Three switches lie in a long open housing beside a positioning table. Fitters must see where they stand, while dust and swarf stay out. Design the lid.

The aluminium housing is 269 mm long and closed by a cap at each end, fitted after the lid. Heights count down from its top edge. The opening between the walls is 13.6 mm wide. In each wall a groove runs the full length, from 1.2 to 2.7 mm down, and the grooves' floors are 16 mm apart. The switches' screw heads, on the centre line, reach up to 2.6 mm below the top.

A moving carriage passes 1 mm above the top edge, and the lid must not touch it. The lid must come out without tools once a cap is off. Temperature swings by up to 50 °C. We need 400 a year.

A see-through lid of constant section, slid in from the end, suits an extruded profile. I choose polycarbonate for its toughness, in amber, and saw it to length.

The section is a shallow upturned channel. Its top is 1.2 mm thick and flush with the housing's walls, so the carriage passes clear, and the screw heads keep 1.4 mm below it. A foot on each side runs in the wall's groove and reaches 0.9 mm under the lip, so the lid can't lift out.

The top is 13 mm wide and the feet span 15.4 mm. That leaves 0.3 mm of play a side, and the feet have 0.3 mm in height, so a long, slightly bent strip still slides.

At 268.2 mm it is 0.8 mm shorter than the housing. Over 50 °C polycarbonate outgrows aluminium by about 268 × 42e-6 × 50 = 0.56 mm, so it doesn't press on the caps.

The part in build123d (millimetres):

```python
"""Sensor window.

Heights (z) count up from the housing's underside; its top edge is at PACK_H. y runs along the housing from one end.
"""

import math
from build123d import *

PACK_L = 269
PACK_W = 18
PACK_H = 23.5
PACK_WALL = 1.8
GROOVE_Z, GROOVE_DEEP, GROOVE_LIP = (20.8, 22.3), 0.8, 0.4
WINDOW_T, WINDOW_PLAY, WINDOW_END = 1.2, 0.3, 0.4  # it slides, and has room to grow at each end


def rounded(corners):
    """A sketch through corners (x, y) or (x, y, radius), anticlockwise."""
    with BuildSketch() as sketch:
        Polygon(*[c[:2] for c in corners], align=None)
        for radius in sorted({c[2] for c in corners if len(c) > 2}):
            fillet([v for v in sketch.vertices() if any(c[2:] == (radius,) and math.dist(c[:2], (v.X, v.Y)) < 1e-6 for c in corners)], radius)
    return sketch.sketch


def both_sides(right):
    """The corners of a symmetric outline, from those of its right half."""
    return right + [(-c[0], *c[1:]) for c in reversed(right)]


def window_section():
    """A lid that stands flush between the housing's walls, with a foot in each wall's groove."""
    side, under = PACK_W / 2 - PACK_WALL - GROOVE_LIP - WINDOW_PLAY, PACK_H - WINDOW_T
    low, high, tip = GROOVE_Z[0], GROOVE_Z[1] - WINDOW_PLAY, side + GROOVE_LIP + GROOVE_DEEP
    return rounded(both_sides([(side - WINDOW_T, under, 0.6), (side - WINDOW_T, low, 0.6), (tip, low), (tip, high), (side, high), (side, PACK_H, 0.6)]))


with BuildPart() as window:
    extrude(Plane.XZ.offset(-WINDOW_END) * window_section(), PACK_L - 2 * WINDOW_END, dir=(0, 1, 0))

result = window.part
```
